Please design the forearm shell of a wrist-powered prosthetic hand; we need 30 a year. Datum: middle of the wrist axis, x toward the elbow, z up.

- Palm ears begin at y = ±35.5.
- Wrist pins: 7.6 mm, flat at x = 2.9. Heads, 11 high, 1.8 thick, x −4.3 to 2.9, end flush at y = ±30.
- With the hand fully back, the palm offers two stop faces per side at x = 0: 7.8 to 10 below the axis (|y| 35.5 to 38.5), and z 10.7 to 13.4 (|y| 30.5 to 36.5). They share 3 N m. From there the hand bends down by 67 degrees. Each lower face is the rear end of a recess in the palm's ear, which runs 120 degrees forward round a hub of 6.2 mm radius and leaves room out to a radius of 11.8 mm.
- An adjuster block slides on from the rear. Its dovetail foot, 27.6 wide below and 24.4 above, starts at x = 38; tendons pull it forward with up to 165 N. A clip behind it has barbs ending at x = 74.
- Strap: 67 × 1. Foam: 3 mm, from x = 21.
- Arm: 55 wide at the wrist, 65 at x = 90.

Stay within x = 125. Expect sweat.

The shell must hold an arm, a hinge and five tendons, so it is an arch, open below. I print it in PLA as the finished arch, standing on its two edges, with supports under the crown and in the slots.

It widens by 4.5 degrees a side and rises by 3.5 degrees toward the elbow, and ends at 112 mm. The wall is 3.5 mm and thickens to 5 mm in the ears, which span |y| 30 to 35 and clear the palm by 0.5 mm. Keyed pockets hold the pin heads flush.

A lug below each pin and a step above it meet the palm's faces together. Their arm is about 20.5 mm, so 3 N m puts 3000 / (2 × 20.5) = 73 N on each and none on the pins.

The dovetail channel is closed at its front, so the tendons seat the block. Notches in its sides take the clip's barbs. Two slots a side, 70 and 73 mm long, pass the strap. Rims at the skin are rounded to 1.2 mm.

The model, in CadQuery:

```python
"""Gauntlet."""

import math
import cadquery as cq

WRIST_BORE, PIN_PLAY, PUSH_PLAY = 8, 0.4, 0.2
WRIST_SHANK = (WRIST_BORE - PIN_PLAY, 2.9)  # diameter, and from the axis to the flat
WRIST_HEAD = (11, 7.2)
HEAD_T = 1.8
SIDE_PLAY, LEAD_IN = 0.3, 0.4
SWING_PLAY = 2 * PIN_PLAY  # stays open when the cords have taken up the play of the pin
EAR_T = 5
EAR_GAP = 0.5
WRIST_HALF = 40.5
STOP_HUB_R = 6.2
STOP_CORNER_R = 1.6
STOP_DEPTH = 3
STOP_LUG = 40
STEP_FOOT, STEP_TOP, STEP_LAND, STEP_ROOT_R = 8.6, 12.6, 2, 2.2
ROUND = 0.55  # fullness of a shoulder that is a quarter circle
CUFF_HALF = WRIST_HALF - EAR_T - EAR_GAP
CUFF_START, CUFF_L, CUFF_TOP_FRONT, CUFF_TOP_REAR = 11, 112, 20, 99
EAR_PLATE_L = 19.5
CUFF_FLARE, CUFF_RISE, DECK_Z = 4.5, 3.5, 20
CUFF_R, CUFF_WALL, CUFF_EAR_R, RIM_R = 24, 3.5, 11, 1.2
SLOT_FROM, UPPER_SLOT_TO, LOWER_SLOT_TO, SLOT_W = 21, 91, 94, 3.2
UPPER_SLOT_ANGLE, LOWER_SLOT_DROP = 24, 2
RAIL_H = 3.6
RAIL_ROWS = [(-2.5, 23.5, 21, 101), (0.5, 18.7, 24, 100.3), (RAIL_H, 16.5, 26, 99.5)]  # z, half width, nose, end
DOVETAIL_HALF, DOVETAIL_UNDERCUT, DOVETAIL_FLOOR, DOVETAIL_LAND = 12.5, 1.6, 0.2, 0.7
FOOT_FROM, FOOT_TO = 38, 50
CLIP_L = 24
CLIP_BARB = 1.2
CLIP_RAMP = 4
LINER_X = 21
FLAT_BEHIND = cq.Location((0, 0, 0), (0, 1, 0), -90)
DECK = cq.Location((0, 0, DECK_Z), (0, 1, 0), -CUFF_RISE)
SIDES = (-1, 1)


def tan(degrees):
    return math.tan(math.radians(degrees))


def polar(radius, degrees):
    return radius * math.cos(math.radians(degrees)), radius * math.sin(math.radians(degrees))


def across(x):
    return cq.Workplane("YZ", origin=(x, 0, 0))


def head_seat(depth, head, shank, play):
    """Into a face at Y = 0: the pocket that keys a pin's head flush, and the bore for its shank."""
    radius, flat = (shank[0] + play) / 2, shank[1] + play / 2
    half = math.sqrt(radius**2 - flat**2)
    bore = cq.Workplane("XZ").moveTo(-half, -flat).threePointArc((0, radius), (half, -flat)).close().extrude(depth)
    pocket = cq.Workplane("XY", origin=(0, -HEAD_T, -flat)).box(
        head[0] + play, 2 * HEAD_T, head[1] + play, centered=(True, False, False)
    )
    return bore.union(pocket)


def ear_sector(play, outer, angle):
    """Along Y: part of a ring that clears the stop's hub by that play, from straight below the wrist axis forward through that angle."""
    inner = STOP_HUB_R + play
    return (
        cq.Workplane("YZ")
        .moveTo(0, -(inner + outer) / 2)
        .rect(2 * STOP_DEPTH, outer - inner)
        .revolve(angle, (0, 0), (1, 0))
        .edges("|Y")
        .filter(lambda edge: edge.Center().Length < inner + 1)
        .fillet(STOP_CORNER_R - play)
    )


def shoulder(x):
    """(y, z) of the centre of the gauntlet's rounded shoulder."""
    return CUFF_HALF + (x - CUFF_START) * tan(CUFF_FLARE) - CUFF_R, DECK_Z + x * tan(CUFF_RISE) - CUFF_R


def cuff_section(x, radius, low):
    """A section across the limb: upright sides, two curved shoulders and a flat crown."""
    y, z = shoulder(x)
    half, top, pull = y + radius, z + radius, radius * ROUND
    return (
        across(x)
        .moveTo(-half, z)
        .lineTo(-half, low)
        .lineTo(half, low)
        .lineTo(half, z)
        .bezier([(half, z), (half, z + pull), (y + pull, top), (y, top)])
        .lineTo(-y, top)
        .bezier([(-y, top), (-y - pull, top), (-half, z + pull), (-half, z)])
        .close()
        .val()
    )


def dovetail(x, grow=0.0, low=DOVETAIL_FLOOR, high=RAIL_H + 1):
    """Section of the rail's channel, grown sideways. Upright lands blunt its corners and lips to more than a bead."""
    neck, foot = DOVETAIL_HALF + grow, DOVETAIL_HALF + grow + DOVETAIL_UNDERCUT
    flank = [(foot, low), (foot, DOVETAIL_FLOOR + DOVETAIL_LAND), (neck, RAIL_H - DOVETAIL_LAND), (neck, high)]
    return across(x).polyline(flank + [(-y, z) for y, z in reversed(flank)]).close()


def rail():
    """On the deck: a pad with a rounded nose, whose hollow flanks blend into the shoulders."""
    rows = [
        cq.Workplane("XY", origin=(0, 0, z))
        .moveTo(nose + half, half)
        .threePointArc((nose, 0), (nose + half, -half))
        .lineTo(end, -half)
        .lineTo(end, half)
        .close()
        .val()
        for z, half, nose, end in RAIL_ROWS
    ]
    return cq.Workplane(obj=cq.Solid.makeLoft(rows)).edges(">Z").fillet(2)


def rail_channel():
    catch = FOOT_TO + CLIP_L
    channel = dovetail(FOOT_FROM).extrude(CUFF_L)
    return channel.union(dovetail(catch - CLIP_RAMP, CLIP_BARB).extrude(CLIP_RAMP + SIDE_PLAY))  # notches for the clip


def strap_slot(side, at, angle, end):
    a, b = (
        cq.Vector(x, side * (shoulder(x)[0] + at[0]), shoulder(x)[1] + at[1])
        for x in (SLOT_FROM, end)
    )
    along = b - a
    out = cq.Vector(0, side * polar(1, angle)[0], polar(1, angle)[1])
    outline = cq.Sketch().rect(along.Length, SLOT_W).vertices().fillet(1.2)
    return (
        cq.Workplane(cq.Plane((a + b) * 0.5, along, along.cross(out).cross(along)))
        .placeSketch(outline)
        .extrude(CUFF_WALL + 2, both=True)
    )


def gauntlet_ear():
    # Its top edge ends inside the palm in the step of the extension stop, and its nose passes under the palm's upper stop
    return (
        cq.Workplane("XZ")
        .moveTo(0, STEP_FOOT)
        .threePointArc((-(STEP_FOOT + CUFF_EAR_R) / 2, (STEP_FOOT - CUFF_EAR_R) / 2), (0, -CUFF_EAR_R))
        .lineTo(EAR_PLATE_L, -CUFF_EAR_R)
        .lineTo(EAR_PLATE_L, 3)
        .lineTo(STEP_LAND, STEP_TOP)
        .lineTo(0, STEP_TOP)
        .close()
        .extrude(EAR_T / 2, both=True)
        .edges(cq.selectors.NearestToPointSelector((0, 0, STEP_FOOT)))
        .fillet(STEP_ROOT_R)
        .faces("|Y")
        .edges()
        .chamfer(2 * LEAD_IN)
    )


WRIST_PINS = [
    cq.Location((0, side * (CUFF_HALF - EAR_T), 0)) * FLAT_BEHIND * cq.Location((0, 0, 0), (0, 0, 1), 90 + side * 90)
    for side in SIDES
]

ends = (CUFF_START - 4, CUFF_L + 5)
# Arch that widens and rises toward the elbow. Ahead of the liner its wall thickens into the ears
gauntlet = cq.Workplane(obj=cq.Solid.makeLoft([cuff_section(x, CUFF_R, -CUFF_EAR_R - 1) for x in ends], True))
walls = ((ends[0], EAR_T), (LINER_X, CUFF_WALL), (ends[1], CUFF_WALL))
gauntlet = gauntlet.cut(
    cq.Workplane(obj=cq.Solid.makeLoft([cuff_section(x, CUFF_R - wall, -CUFF_EAR_R - 2) for x, wall in walls], True))
)

# Side outline: scooped over the wrist, raked at the rear
top = DECK_Z + CUFF_TOP_REAR * tan(CUFF_RISE) + RAIL_H + 1
outline = (
    cq.Workplane("XZ")
    .spline(
        [
            (CUFF_START - 3, CUFF_EAR_R - 2),
            (CUFF_START + 3, CUFF_EAR_R + 2),
            (CUFF_TOP_FRONT - 1, DECK_Z),
            (CUFF_TOP_FRONT + 1, top),
        ]
    )
    .lineTo(CUFF_TOP_REAR - 2, top)
    .sagittaArc((CUFF_L + 2, -CUFF_EAR_R), 1.5)
    .lineTo(CUFF_START - 3, -CUFF_EAR_R)
    .close()
    .extrude(2 * CUFF_HALF, both=True)
    .edges("|Y")
    .edges(">X")
    .fillet(5)
)
gauntlet = gauntlet.intersect(outline)

# Rims that meet the skin are rounded
gauntlet = (
    gauntlet.edges()
    .filter(lambda edge: edge.positionAt(0.5).x > CUFF_START - 2.9 and round(edge.positionAt(0.5).x, 2) != LINER_X)
    .fillet(RIM_R)
)
gauntlet = gauntlet.union(cq.Workplane(obj=rail().val().moved(DECK)))

# Ears, whose plates run out in the flared wall
for side in SIDES:
    gauntlet = gauntlet.union(gauntlet_ear().translate((0, side * (CUFF_HALF - EAR_T / 2), 0)))

# Lugs of the extension stop
for side in SIDES:
    gauntlet = gauntlet.union(ear_sector(SWING_PLAY, CUFF_EAR_R, STOP_LUG).translate((0, side * CUFF_HALF, 0)))

# A wrist pin's head and shank are both push fits, so that the whole ear holds it square
seat = head_seat(2 * EAR_T, WRIST_HEAD, WRIST_SHANK, PUSH_PLAY).val()
for pin in WRIST_PINS:
    gauntlet = gauntlet.cut(cq.Workplane(obj=seat.moved(pin)))

for side in SIDES:
    gauntlet = gauntlet.cut(strap_slot(side, polar(CUFF_R, UPPER_SLOT_ANGLE), UPPER_SLOT_ANGLE, UPPER_SLOT_TO))
    gauntlet = gauntlet.cut(strap_slot(side, (CUFF_R, -LOWER_SLOT_DROP), 0, LOWER_SLOT_TO))

gauntlet = gauntlet.cut(cq.Workplane(obj=rail_channel().val().moved(DECK)))

result = gauntlet
```
